A lift carriage is kept from tilting sideways by two rollers at each side, one above the other, that run on the inside of the mast's side wall. Design the piece that holds one pair on the rear edge of the carriage's 6 mm side plate. The wall is 57 mm outward from the side plate's middle, the rollers are 50 mm in diameter and 24 mm wide, and they sit in front of this piece on pins with M12 studs, whose nuts go behind. The studs are 1 mm eccentric to the rollers, so that turning them sets the rollers to the wall. Guide wheels above and below leave 320 mm of free height. The rollers should be as far apart as that allows, since each takes up to 630 N sideways. The carriage is a welded steel structure; 100 pieces a year.

Roller spacing comes first, because it sets both the roller force and the carriage's tilt. In 320 mm, two 50 mm rollers can stand at most 270 mm apart; I take 264 mm, which leaves 3 mm to each guide wheel.

The holder is a flat 6 mm plate of S235, laser-cut, welded across the side plate's edge and coated with the carriage. It is 304 mm long, so its ends also clear the wheels. Its 60 mm width reaches 7 mm past the side plate's inner face, for a weld there, and stops 7 mm short of the mast wall.

The 630 N acts about 15 mm from the plate's middle, which is 9.5 N m. Over some 60 mm of plate that gives 26 MPa. The two 12.4 mm holes let the studs turn while the rollers are set. The corners have a 4 mm radius.

The model, in build123d:

```python
"""Roller bar. Carries the two rear side rollers of one side; about the middle between their studs."""

from build123d import *

MAST_X = 266
MAST_T = 4
PLATE_T = 6
WHEEL_PLAY = 0.02
STUD_HOLE = 12.4
SIDE_D = 50
ROLLER_BAR_X = 225
ROLLER_BAR_W = 60
ROLLER_BAR_L = 304
REAR_ROLLER_X = MAST_X - MAST_T - WHEEL_PLAY - SIDE_D / 2
REAR_ROLLER_SPAN = 264
X = Vector(1, 0, 0)
Y = Vector(0, 1, 0)
FROM_BASE = (Align.CENTER, Align.CENTER, Align.MIN)


def facing(point, way):
    """A place whose z axis points along way."""
    return Plane(point, x_dir=Y if abs(way.X) > 0.5 else X, z_dir=way).location


def holes(points, way, d, depth):
    """Plain holes from their mouths along way."""
    if points:
        with Locations(*[facing(p, way) for p in points]):
            Cylinder(d / 2, depth, align=FROM_BASE, mode=Mode.SUBTRACT)


def block(xs, ys, zs, mode=Mode.ADD):
    with Locations((min(xs), min(ys), min(zs))):
        Box(abs(xs[1] - xs[0]), abs(ys[1] - ys[0]), abs(zs[1] - zs[0]), align=Align.MIN, mode=mode)


def about(size, middle=0):
    return middle - size / 2, middle + size / 2


with BuildPart() as part:
    block(about(ROLLER_BAR_W, ROLLER_BAR_X - REAR_ROLLER_X), (0, PLATE_T), about(ROLLER_BAR_L))
    fillet(part.edges().filter_by(Axis.Y), 4)
    holes([(0, 0, z) for z in about(REAR_ROLLER_SPAN)], Y, STUD_HOLE, PLATE_T)

result = part.part
```
